Between a servo's steel output gear and its angle sensor we need a small link without any backlash. In the gear is a downward-facing socket, 3.24 mm square and 1.95 deep, with one corner cut by 0.7, all corners rounded by 0.4 and a lead-in of 0.3 round its mouth. The sensor's shaft is 1.6 mm in diameter with a flat 0.4 from its axis; it comes up on the same axis and ends 1.8 above the socket's mouth.

The link is pressed into the gear on the bench. The shaft's flat, still in view, is turned to neutral: seen from above, the socket's cut corner then belongs 45 degrees anticlockwise from the way the flat faces. Gear and link are then lowered over the shaft, out of sight, and must find its flat. It turns 60 degrees each way and carries only the sensor's friction, near greased gears. 4,000 a year.

Two loose fits in a row would show as error in the angle, so the link is made to be crushed into both. It is injection moulded in acetal, which yields at small ribs without cracking and stands grease.

The block is 3.2 square with the socket's cut corner, so with the funnel down it goes in one way only. Upside down it would go in too, with its flat a quarter turn off, so the funnel must be seen to face out of the socket before the link is pressed home. Two ribs on each side stand 0.12 proud and are crushed by 0.1 against the socket. Two more bear on the shaft's flat with the same crush.

For the blind assembly, the hole opens downwards in a funnel, 2.2 wide at the mouth. It turns the flat into line and ramps the ribs on gently.

The height is 1.45. That leaves 0.5 of the socket's depth free above it for the gate mark, which therefore needs no trimming.

The model, in CadQuery:

```python
"""Pot coupling."""

import cadquery as cq

LEAD_IN = 0.3
COUPLING_W, COUPLING_KEY, COUPLING_CORNER, COUPLING_H, COUPLING_PLAY = 3.2, 0.7, 0.4, 1.45, 0.02
CRUSH = 0.1
CRUSH_R = 0.2
OUTER_RIBS = 1.2
INNER_RIBS = 0.8
POT_SHAFT = 1.6
POT_FLAT = 0.4


def flatted(plane, diameter, flat):
    """Section of a shaft with one flat."""
    r = diameter / 2
    y = (r**2 - flat**2) ** 0.5
    return plane.moveTo(flat, y).threePointArc((-r, 0), (flat, -y)).close()


def keyed_square():
    """Body of the coupling; with the funnel down, its cut corner lets it in one way only."""
    return (
        cq.Workplane("XY")
        .rect(COUPLING_W, COUPLING_W)
        .extrude(COUPLING_H)
        .edges(">X and >Y")
        .chamfer(COUPLING_KEY)
        .edges("|Z")
        .fillet(COUPLING_CORNER)
    )


block = keyed_square()
hole = flatted(cq.Workplane("XY"), POT_SHAFT, POT_FLAT + COUPLING_PLAY).extrude(COUPLING_H)
sunk = CRUSH_R - CRUSH - COUPLING_PLAY

# ribs against the socket
across = COUPLING_W - 2 * sunk
side_ribs = cq.Workplane("XY").rarray(across, OUTER_RIBS, 2, 2).circle(CRUSH_R).extrude(COUPLING_H)
end_ribs = cq.Workplane("XY").rarray(OUTER_RIBS, across, 2, 2).circle(CRUSH_R).extrude(COUPLING_H)

# ribs against the shaft's flat
flat_ribs = (
    cq.Workplane("XY")
    .center(POT_FLAT + COUPLING_PLAY + sunk, 0)
    .rarray(1, INNER_RIBS, 1, 2)
    .circle(CRUSH_R)
    .extrude(COUPLING_H)
)

# funnel that turns the shaft's flat into line and ramps the ribs
mouth, throat = ((POT_SHAFT + 2 * more, POT_FLAT + more) for more in (LEAD_IN, -CRUSH - COUPLING_PLAY))
funnel = flatted(cq.Workplane("XY"), *mouth).workplane(offset=2 * LEAD_IN)
funnel = flatted(funnel, *throat).loft(ruled=True)

coupling = block.cut(hole).union(side_ribs).union(end_ribs).union(flat_ribs).cut(funnel)

result = coupling
```
